In a small air cylinder this part joins the two covers and guides a piston with a 10 mm seal, which slides 20 mm at up to 750 mm/s; 20,000 are needed a year. The covers' shoulders stand 44 mm apart, and from each shoulder a 9.95 mm spigot reaches 4.2 mm in, with a groove 9 mm across for the first 0.6 mm that slopes out to full size at 1.5 mm, and an O-ring centred at 2.75 mm that stands about 10.4 mm across before it is entered. Air at up to 0.7 MPa pushes the covers apart with 55 N, the piston's stop against the rear cover pulls with about 190 N, by estimate, switch clamps made for an 11 mm diameter grip the outside, and their switches must sense the piston's magnet through the wall.

The clamps and the piston fix 11 mm outside and 10 inside, so the wall is 0.5 mm. At 0.7 MPa it sees 0.7 x 10 / (2 x 0.5) = 7 MPa. I choose stainless 304, which lets the magnet's field through, can be rolled without cracking and needs no coating in the bore. Drawn tube is parted to 44 mm and honed.

Each mouth is first opened to 10.6 mm over 1 mm, so that it passes over the 10.4 mm O-ring without cutting it. Once both covers are in, rollers close the ends by 1 mm in diameter into the covers' grooves. The tightest place is then about 9.2 mm inside, against a 9.95 mm spigot. That overlap is about 11 mm² and bears the 190 N at some 17 MPa. Both ends are alike, so the tube can't go in the wrong way round.

CAD program (build123d, mm):

```python
"""Tube."""

from build123d import *

BORE = 10
TUBE_D = 11
BODY_L = 66
FRONT_L = 12.5
REAR_L = 9.5
TUBE_L = BODY_L - FRONT_L - REAR_L
TUBE_MOUTH, TUBE_LEAD = 10.6, 1  # lead-in, wider than the seals that enter it
CRIMP_D, CRIMP_FLAT, CRIMP_L = 9, 0.6, 1.5  # groove that the tube's end is rolled into


def half_section(*corners):
    """The section of a round piece, from its corners as (diameter, z), or (diameter, z, radius) where one is rounded."""
    with BuildSketch(Plane.XZ) as section:
        with BuildLine():
            Polyline(*[(d / 2, z) for d, z, *_ in corners], close=True)
        make_face()
        for d, z, radius in (corner for corner in corners if len(corner) == 3):
            fillet(section.vertices().sort_by_distance((d / 2, z))[0], radius)
    return section.sketch


rolled = True

sink = BORE - CRIMP_D if rolled else 0  # how far the rollers close an end
stations = sorted({0, CRIMP_FLAT, TUBE_LEAD, CRIMP_L} if rolled else {0, TUBE_LEAD})
closed = [sink * min((CRIMP_L - z) / (CRIMP_L - CRIMP_FLAT), 1) for z in stations]
inside = [(BORE - c + (TUBE_MOUTH - BORE) * max(1 - z / TUBE_LEAD, 0), z) for z, c in zip(stations, closed)]
outside = [(TUBE_D - c, z) for z, c in zip(stations, closed)]
with BuildPart() as tube:
    end = [*reversed(inside), *outside]
    revolve(half_section(*end, *[(d, TUBE_L - z) for d, z in reversed(end)]), Axis.Z)

result = tube.part
```
